Weights low in a 500 g desk robot keep it from tipping. They lie in two stacks of two, one at the front and one at the rear.

- At least 9 g each, and one part for all four places.
- Datum: the midpoint between two posts, 26 mm apart along x. The posts taper from 4.65 mm at the ledge to 4.4 at the top.
- Room: 46 by 14.5 mm, centred on the datum.
- Height: 6.8 mm from the ledge to a circuit board, less at least 0.6 mm for a soft pad.
- In the front stack, motor leads rise at the middle of the long side that faces the motors. They need 12 mm of width, free to within 3.3 mm of the posts' line.
- Dry indoor air; no rust for the product's life.
- 120,000 a year.

Steel gives the mass cheaply, and 120,000 flat pieces a year suit a blanking die. Two plates of 3.04 mm sheet stack to 6.1 mm and leave 0.7 for the pad. The sheet is also thinner than its 5 mm holes are wide, which is easy on the punches. But sheet of this gauge can run about 0.15 mm over, and two such plates would leave the pad only 0.4 mm. So the sheet must be ordered at 2.8 to 3.08 mm before plating: the stack then stays within 6.2 mm, and a plate still weighs at least 9.3 g.

The plate is 41 × 14.2 mm. Its two 5 mm holes drop over the posts with 0.35 mm to spare at the foot. The leads need a notch on one side only, but I cut 14 × 4 mm into both long edges, so that no plate can go in the wrong way round. That leaves about 4.8 mm of steel between notch and hole.

About 423 mm² × 3.04 mm × 7.85 g/cm³ gives 10.1 g. Zinc plating after blanking also covers the cut edges.

CAD program (build123d, mm):

```python
"""Ballast."""

from build123d import *

ballast_size = (41, 14.2)
ballast_corner = 3
ballast_t = 3.04
ballast_y = 20.5
ballast_hole = 5.0
lead_notch, notch_r = (14, 4), 1.6  # notch: wide, deep; the way for the motors' leads
low_screws = [(-13, ballast_y), (13, ballast_y)]


def ballast_corners():
    """x, y and radius of each corner; both long edges are notched, so that a plate fits either way round."""
    end, edge, notch = ballast_size[0] / 2, ballast_size[1] / 2, lead_notch[0] / 2
    quarter = [(end, edge, ballast_corner), (notch, edge, notch_r), (notch, edge - lead_notch[1], notch_r)]
    half = quarter + [(-x, y, radius) for x, y, radius in quarter[::-1]]
    return half + [(-x, -y, radius) for x, y, radius in half]


def ballast_outline():
    with BuildSketch() as sketch:
        Polygon(*[(x, y) for x, y, radius in ballast_corners()], align=None)
        for x, y, radius in ballast_corners():
            fillet(sketch.vertices().sort_by_distance((x, y, 0))[0], radius)
        with Locations(*[(x, 0) for x, y in low_screws]):
            Circle(ballast_hole / 2, mode=Mode.SUBTRACT)
    return sketch.sketch


with BuildPart() as part:
    extrude(ballast_outline(), amount=ballast_t)

result = part.part
```
